- Leads magnetic flux from one end of a relay's coil to its rocking armature. Two per relay, one at each end of the coil: 2,000,000 a year.
- Datum: the coil's centre.
- The core ends in a shoulder 8.35 mm up, with a 2.2 mm tenon to be staked over this part.
- The armature's pivot lies 9.1 mm in front of the core's axis, level with the centre. Its two pole plates are 6 mm wide, 2.7 mm apart, and reach 6.8 mm up and down from the pivot.
- This part ends between the plates and is also the armature's stop. With spacers of 0.15 and 0.25 mm on the pole faces, the armature must swing at least 8 degrees in all.
- The bobbin has cheeks 7.1 mm apart beside it. At the lower end it is pressed into a slot in the base, 6.98 mm wide at the coil and 5.98 beyond.
- It must lose its magnetism when the coil is switched off.

Low-carbon steel DC01, annealed after forming, conducts flux well and keeps little of it. The part is stamped with a single bend and nickel plated against rust.

Thickness sets the swing, because the end stands between the plates. At 1.21 mm the armature turns 9.1 degrees; at 1.5 mm it would turn only 6.7.

The foot is 7 mm wide round a 2.25 mm hole, which leaves the plated tenon 0.05 mm of play before staking. Beyond the coil the strip narrows to 6 mm, as wide as the pole plates.

The leg turns down with an inner radius of 0.8 mm and ends 3.8 mm above the centre. It overlaps the plates by 3 mm, a pole face of 18 mm².

A 0.2 mm barb on each edge bites into the base's slot. Both yokes carry the barbs, so one die makes them all.

The model, in CadQuery:

```python
"""Yoke."""

import cadquery as cq

barb = 0.2
barb_l = 0.6
length = 40
height = 24
coil_x = 6.6
pivot_x = 15.7
winding_half = 7.5
flange_t = 0.85
tenon_d = 2.2
yoke_t, yoke_r, yoke_half, pole_half, pole_tip = 1.21, 0.8, 3.5, 3, 3.8
yoke_neck, yoke_barb = 2 * yoke_half - pole_half, 6
core_half = winding_half + flange_t
stake_play = 0.05  # in each hole that takes a plated rivet, peg or tenon


def both_ways(points):
    """An outline that is symmetric about its first axis, from its lower half."""
    return [*points, *((u, -v) for u, v in reversed(points))]


def yoke_outline(end):
    return both_ways([(-yoke_half, -yoke_half), (yoke_half, -yoke_half), (yoke_neck, -pole_half), (yoke_barb, -pole_half),
                      (yoke_barb + barb_l / 2, -pole_half - barb), (yoke_barb + barb_l, -pole_half), (end, -pole_half)])


def make_yoke():
    top = core_half + yoke_t
    right = pivot_x - coil_x + yoke_t / 2
    outer_r = yoke_r + yoke_t
    strip = (
        cq.Workplane("XY")
        .moveTo(-yoke_half, top)
        .lineTo(right - outer_r, top)
        .tangentArcPoint((outer_r, -outer_r))
        .lineTo(right, pole_tip)
        .lineTo(right - yoke_t, pole_tip)
        .lineTo(right - yoke_t, core_half - yoke_r)
        .tangentArcPoint((-yoke_r, yoke_r))
        .lineTo(-yoke_half, core_half)
        .close()
        .extrude(yoke_half, both=True)
    )
    outline = (
        cq.Workplane("XZ")
        .polyline(yoke_outline(length))
        .close()
        .moveTo(0, 0)
        .circle((tenon_d + stake_play) / 2)
        .extrude(-height)
    )
    return strip.intersect(outline)


result = make_yoke()
```
